The counter of a mobile stall is made in sections, because its middle opens as a lid. This section is the fixed strip behind the lid, between the two posts that carry the canopy.

Datum: floor under the wheel axis on the centre line; x rearward, y across, z up.
- Deck below: top face at z = 728, 3 mm plastic, carried by two aluminium stubs at y = ±65.
- Counter surface: z = 746, flush with the lid, which has a walnut face and whose rear edge is at x = 536.
- Posts: inner faces at y = ±207; they slide up and down and must not be touched.
- A hanging flap of the canopy comes down behind x = 596, and stops at z = 753.
- Fixing from below: 4.2 mm tapping screws at x = 570, y = ±65, reaching 11 mm above the deck. Nothing may show on top.
- A customer may lean on either end with 200 N.
- Spilt drinks. 50 a year.

It has to look like the lid beside it, so it is walnut-veneered plywood, 18 mm thick to fill the height from deck to counter surface. It is cut on the router and varnished against spills.

The outline is a plain strip, 59 × 408 mm, with 2 mm corners. It starts 1 mm behind the lid, enough for the lid to swing past, and ends at x = 596, in line with the front of the canopy's flap, which stops 7 mm above the counter. Its ends at y = ±204 leave 3 mm to the moving posts.

Two 3 mm pilot holes from below guide the screws. They are 14 mm deep: 3 mm more than the screw needs, and 4 mm short of the visible face.

A 200 N lean on one end, 139 mm outside the screw, bends the strip with 27.8 N m. Less the pilot hole, the section has about 3,020 mm³, so the stress is 9 MPa. Plywood carries that without help from the deck.

The part in build123d (millimetres):

```python
"""Rear board. Here z = 0 is its top face, 746 above the floor; x and y are the brief's."""

from functools import cache
from build123d import *

LEFT, RIGHT = -1, 1
SIDES = (LEFT, RIGHT)
COUNTER_T = 18
COUNTER_END = 596
JOINT = 0.5
LEAF_END = 536
REAR_BOARD_HALF = 204
BOARD_SCREW_Y = 150
REAR_SCREW_Y = 65
POST_X = 570
DOWN = (0, 0, -1)


def aim(point, way, x_way=None):
    """The place at point whose z runs that way."""
    return Location(Plane(point, x_dir=x_way, z_dir=way))


def bore(seat, d, depth):
    """A hole from a seat against its z, as a screw goes in."""
    return Solid.make_cylinder(d / 2, depth, Plane(seat * Rot(180, 0, 0)))


def rounded(points):
    """A face from corners (x, y) or (x, y, radius)."""
    with BuildSketch() as sketch:
        add(Face(Wire.make_polygon([p[:2] for p in points])))
        for x, y, r in (p for p in points if len(p) > 2):
            fillet(sketch.vertices().sort_by_distance((x, y, 0))[0], r)
    return sketch.sketch.face()


def mirrored(half):
    """The corners of an outline that is symmetric about y = 0."""
    return [*half, *[(p[0], -p[1], *p[2:]) for p in half[::-1] if p[1]]]


def rear_board_outline():
    return oblong(LEAF_END + 2 * JOINT, COUNTER_END, REAR_BOARD_HALF)


PILOT_DEPTH = 12


def board_pilots(x, y=BOARD_SCREW_Y):
    return [aim((x, side * y, -COUNTER_T), DOWN) for side in SIDES]


@cache
def make_rear_board():
    with BuildPart() as part:
        extrude(rear_board_outline(), amount=COUNTER_T, dir=DOWN)
        add([bore(seat, 3, PILOT_DEPTH + 2) for seat in board_pilots(POST_X, REAR_SCREW_Y)], mode=Mode.SUBTRACT)
    return part.part


def oblong(x0, x1, half, r=2):
    return rounded(mirrored([(x0, half, r), (x1, half, r)]))


result = make_rear_board()
```
